Behind each six-port board of a rack panel, a cover must shield the solder joints, clamp the board and anchor the cables. Measured from the board's rear face, soldered tails rise 1.2 mm and two plastic heads 1.0 mm; the painted frame lies 14.5 mm forward. The board is 104 x 38 mm, with terminal blocks that begin 10.1 mm above and below its middle line. Two 2.9 mm screws at ±48.5 mm, with heads 5.5 mm across, pass through cover and board, and sleeves back the board round them. A 2.6 mm hole in the board, 4 mm below its centre, is free for keying. Cable ties up to 4.8 mm wide are fixed near the screws, and any one may be pulled rearward with 50 N. Covers stand at 111 mm pitch, indoors, in flame class V0. The yearly need is 200,000.

One ABS V0 moulding does all three jobs. It is 110 mm long, which leaves 1 mm to the next cover, and 19.7 mm high at the feet of its legs. Draft brings that to 19.45 mm at the board, which clears each terminal block by 0.37 mm.

The plate is 1.6 mm thick and its underside lies 2.4 mm above the board, 1.2 mm over the tails. Only the seats round the screws touch the board; the skirts stop 0.2 mm short, so the clamping force goes where the board is backed. Legs close the module's ends and stop 0.3 mm short of the frame, so they never prop the cover up.

Two prongs flank each screw, with an eye of 6 x 2.5 mm for the tie. The mould's core forms the eyes through the plate, without slides. The bar over an eye is 2 mm thick: 45 N·mm / 1.93 mm³ = 23 MPa under a 4.8 mm tie. A pin enters the board's keying hole; with the cover turned over, it lands on solid board.

The part in CadQuery (millimetres):

```python
"""Rear cover. Bridge over the solder joints, with a leg and two eyed tie prongs at each end; z = 0 lies on the board."""

from math import radians, tan
import cadquery as cq

DRAFT = 0.5  # of the mouldings' tall walls
FIT = 0.2
SCREW_PITCH = 97
COAT = 0.1  # powder on each face
BOARD_BACK = 14.5  # the board's rear face, from the back of the frame
SCREW_HOLE = 3.4
KEY_H = 1.2  # the pin that keys the cover reaches so far into the board
COVER, COVER_H, COVER_WALL, COVER_R = (110, 19.7), 4, 1.6, 0.8
SKIRT, SEAT, SEAT_H = 1.2, (8.4, 13.6), 2  # the screw seats reach under the prongs
LEG_L = BOARD_BACK - COAT - FIT  # the legs stop short of the frame
KEY_PIN_D, KEY_PIN_AT = (1.7, 1.9), (0, -4)
PRONG_L, PRONG_T, PRONG_H, PRONG_GAP, PRONG_LEAD = 10, 3.6, 4.5, 6.4, 1.2
TIE_EYE = (6, 2.5)  # through each prong, for cable ties to 4.8 wide


def row(count, pitch):
    """Evenly spaced places about zero."""
    return [(i - (count - 1) / 2) * pitch for i in range(count)]


SCREW_X = row(2, SCREW_PITCH)


def drafted(width, y0, y1, tip, root, xs=(0,)):
    """Rectangular prisms at xs, true to size at z = tip and widening by the draft toward z = root."""
    grow = 2 * abs(tip - root) * tan(radians(DRAFT))
    prisms = (
        cq.Workplane("XY")
        .pushPoints([(x, (y0 + y1) / 2) for x in xs])
        .rect(width + grow, y1 - y0 + grow)
        .extrude(abs(tip - root), taper=DRAFT)
    )
    return (prisms if tip > root else prisms.mirror("XY")).translate((0, 0, root))


def centred(width, height, tip, root, xs=(0,)):
    """The same, centred on y = 0."""
    return drafted(width, -height / 2, height / 2, tip, root, xs)


def cover_hollow():
    """The room between the cover's legs, under its plate round the screw seats, and up into each prong's eye."""
    ceiling, inner_l, window_w = COVER_H - COVER_WALL, COVER[0] - 2 * COVER_WALL, PRONG_T + 2 * FIT
    above = cq.Workplane("XY", origin=(0, 0, FIT)).rect(2 * COVER[0], 2 * COVER[1]).extrude(COVER_H)
    room = centred(inner_l, COVER[1] - 2 * SKIRT, ceiling, 0).faces(">Z").edges().fillet(SKIRT / 3)
    hollow = (
        centred(inner_l, COVER[1] + 2 * COVER_WALL, ceiling, -BOARD_BACK)
        .cut(above)  # only the screw seats bear on the board
        .union(room)
        .cut(centred(*SEAT, 0, ceiling, SCREW_X))
    )
    for y in row(2, PRONG_GAP + PRONG_T):
        hollow = hollow.union(
            drafted(TIE_EYE[0], y - window_w / 2, y + window_w / 2, COVER_H + TIE_EYE[1], 0, SCREW_X)
        )
    return hollow


cover = (
    cq.Workplane("XY", origin=(0, 0, -LEG_L))
    .rect(*COVER)
    .extrude(LEG_L + COVER_H, taper=DRAFT)
    .faces(">Z")
    .edges()
    .fillet(COVER_R)
)
for y in (PRONG_GAP / 2, -PRONG_GAP / 2 - PRONG_T):
    cover = cover.union(drafted(PRONG_L, y, y + PRONG_T, COVER_H + PRONG_H, COVER_H, SCREW_X))
cover = cover.faces(">Z").edges("|X").edges(">Y or <Y").chamfer(PRONG_LEAD)
cover = cover.cut(cover_hollow())

seats = cq.Workplane("XY", origin=(0, 0, SEAT_H)).pushPoints([(x, 0) for x in SCREW_X])
cover = cover.cut(seats.rect(TIE_EYE[0], PRONG_GAP - FIT).extrude(COVER_H))  # wells for the screws' heads
cover = cover.cut(seats.circle(SCREW_HOLE / 2).extrude(-SEAT_H, combine=False))

key_pin = cq.Solid.makeCone(
    KEY_PIN_D[0] / 2, KEY_PIN_D[1] / 2, KEY_H + COVER_H - COVER_WALL, pnt=cq.Vector(*KEY_PIN_AT, -KEY_H)
)
cover = cover.union(cq.Workplane(obj=key_pin))

result = cover
```
